Under the lid of a coolant-proof gripper lies a greased chamber with a three-armed opening. This part seals the joint.
- Opening: three slots at 120°, each 20 mm wide and reaching 57 mm from the centre, with 5 mm outer corners and 15 mm radii where the slots meet.
- Groove: runs round it, its middle 2.25 mm outside the edge, 2.5 mm wide and 1.4 mm deep.
- Lid: 1 mm steel sheet. Its tips reach 24 mm beyond the nearest screws, so it bends easily.
- Resists cutting oil, coolant and grease.
- The lid comes off for regreasing and the seal must work again afterwards.
- IP67; 300 a year.

The lid is the weak partner here. Solid rubber would lift its thin tips, so I choose closed-cell FKM sponge, which seals at low pressure and stands oil and coolant.

The sheet is 2 mm thick. In the 1.4 mm groove it is squeezed by 30%, and the groove's depth sets that squeeze however hard the screws are tightened.

The band is 2 mm wide, which leaves 0.25 mm at each side for it to lie in freely. It follows the groove's middle line as one closed loop, so there is no butt joint to leak.

A steel-rule die cuts it from flat sheet in one stroke.

The part in CadQuery (millimetres):

```python
"""Cover gasket."""

import math
import cadquery as cq

ARMS = (0, 120, 240)
SLOT_W, SLOT_END, SLOT_CORNER, SLOT_ROOT = 20, 57, 5, 15
GASKET_LINE = 2.25
GASKET_W, GASKET_T = 2, 2  # sponge, squeezed 30%: soft enough for the thin cover's free tips


def from_axis(edge):
    return math.hypot(edge.Center().x, edge.Center().y)


def star(width, reach, corner, root):
    """Three arms, rounded at the tips and in the valleys between them."""
    return (
        cq.Workplane("XY")
        .polarArray(reach / 2, ARMS[0], 360, len(ARMS))
        .box(reach, width, GASKET_T, centered=(True, True, False))
        .edges("|Z")
        .filter(lambda e: from_axis(e) > reach / 2)
        .fillet(corner)
        .edges("|Z")
        .filter(lambda e: from_axis(e) < reach / 2)
        .fillet(root)
    )


def slot_outline(grown=0):
    return star(SLOT_W + 2 * grown, SLOT_END + grown, SLOT_CORNER + grown, SLOT_ROOT - grown)


def gasket_band(width):
    return slot_outline(GASKET_LINE + width / 2).cut(slot_outline(GASKET_LINE - width / 2))


result = gasket_band(GASKET_W)
```
